Dirt passes from a robot vacuum's floating brush deck into its fixed bin across a narrow gap. This piece closes that gap. Datum: centre of the deck's opening, on its rear face.

- Deck opening: 54 wide, 14 high, corners of 3 mm.
- Bin opening: 56 x 14 mm, opposite, in a smooth wall 4.63 mm away and parallel to the deck's rear face.
- The deck swings up by as much as 7° about a level axis 80.5 mm ahead of the datum and 5 below it.
- Seal within 1° of the lowest position, with up to 20 kPa of suction inside. Higher up a leak is allowed.
- It must not hold the deck up or snag on the wall.
- Dust, hair, some damp.
- Yearly need: 60,000.

A foam ring squeezed in the gap would seal, but it would also drag on the deck. A thin lip that only brushes the wall lets the deck float.

The lip is 5.1 mm deep, so it bends by 0.47 mm against the wall. It flares outward, from 60.4 x 18.4 mm at its foot to 64.4 x 22.4 at its edge. Like a suction cup, it is then pushed onto the wall by the outside air. Its wall is about 0.9 mm thick.

The foot is a flat ring 1 mm thick, which gives a face to glue to the deck.

EPDM stays supple and stands damp. Compression moulding suits it: the flare has one parting line, at the lip's edge. The lip needs its depth to seal. At 4.7 mm it would bend by only 0.07 mm: its top edge would leave the wall at about 0.25°, and at 1° it would stand 0.2 mm off. At 5.1 mm it bends by 0.47 mm at the lowest position and by 0.19 at the top at 1°, and leaves the wall only above about 1.6°, which the brief allows.

On a plain opening it snags. Above about 2.8° the lower edge rises into the bin's opening and springs 0.7 mm past the wall's face. Since it flares downward, it hooks on the opening's lower edge when the deck comes down. So the bin's designer is asked for a bevel on the outside of that edge, 1 mm deep and 4 high, which runs out to nothing at both ends and pushes the lip out again. It must be this flat: the lip swings about its foot, so its edge comes out only 1 mm for every 2 it goes down, and a bevel of 1 in 2 or steeper would fold it up into the opening. At 1° the lower edge still bends by 0.25 mm against the bevel.

The bin also lifts out. When it is put back, the upper edge of its opening comes down on the lip's top edge, which stands 0.4 mm past the wall's face, and folds it into the opening, where it doesn't seal. So the bin's designer is asked for the same bevel there, upside down. With the deck at its lowest, the lip's top edge lies just above this bevel, on the plain wall.

The lip slides over these bevels only if its friction is below about 0.2. Bare EPDM grips harder, so the lip gets a slip coat, as car window seals have. The foot stays bare, for the glue. Whether the deck then comes down from 7° by its own weight, and whether the bin goes in without folding the lip, is open, and must be tried on samples before the moulds are made.

The model, in build123d:

```python
"""Throat gasket. A thin lip, so that the deck floats freely along the bin's wall.

The origin is the brief's datum; the foot lies on z = 0, and z points from the deck to the bin.
"""

from build123d import *

DRAFT = 1
MOUTH = (28, 28, 42)
SUB = Mode.SUBTRACT
PLANES = {"z": (Plane.XY, 1), "y": (Plane.XZ, -1), "x": (Plane.YZ, 1)}


def rects(w, h, spots, r=0):
    with BuildSketch() as sketch:
        with Locations(*spots):
            RectangleRounded(w, h, r) if r else Rectangle(w, h)
    return sketch.sketch


def pulled(sketch, start, end, draft=DRAFT, axis="z"):
    """The sketch drawn along an axis, widest at start. Along y its coordinates are x, z; along x they are y, z."""
    plane, sign = PLANES[axis]
    base = plane.offset(sign * start)
    way = plane.z_dir * sign * (end - start)
    solids = [Solid.extrude(base * face, way) for face in sketch.faces()]
    if draft:
        neutral = Plane(base.origin, z_dir=way.normalized())
        solids = [s.draft([f for f in s.faces() if abs(f.normal_at().dot(neutral.z_dir)) < 0.5], neutral, draft) for s in solids]
    return Part(solids)


def pocket(sketch, mouth, floor, draft=DRAFT, axis="z"):
    add(pulled(sketch, mouth, floor, draft, axis), mode=SUB)


def pierce(sketch, start, end, axis="z"):
    pocket(sketch, start, end, 0, axis)


def ruled(first, at_first, second, at_second, axis="z"):
    plane, sign = PLANES[axis]
    return Solid.make_loft([plane.offset(sign * at) * s.face().outer_wire() for s, at in ((first, at_first), (second, at_second))], ruled=True)


mouth = lambda grow: rects(2 * MOUTH[0] + 2 * grow, MOUTH[2] - MOUTH[1] + 2 * grow, [(0, 0)], 3 + grow)
with BuildPart() as lip:
    # the flare gets a slip coat; the foot stays bare for the glue
    add(ruled(mouth(2.2), 0, mouth(4.2), 5.1))
    add(ruled(mouth(1.65), 1, mouth(3.22), 5.1), mode=SUB)
    pierce(mouth(-0.6), 0, 1)

result = lip.part
```
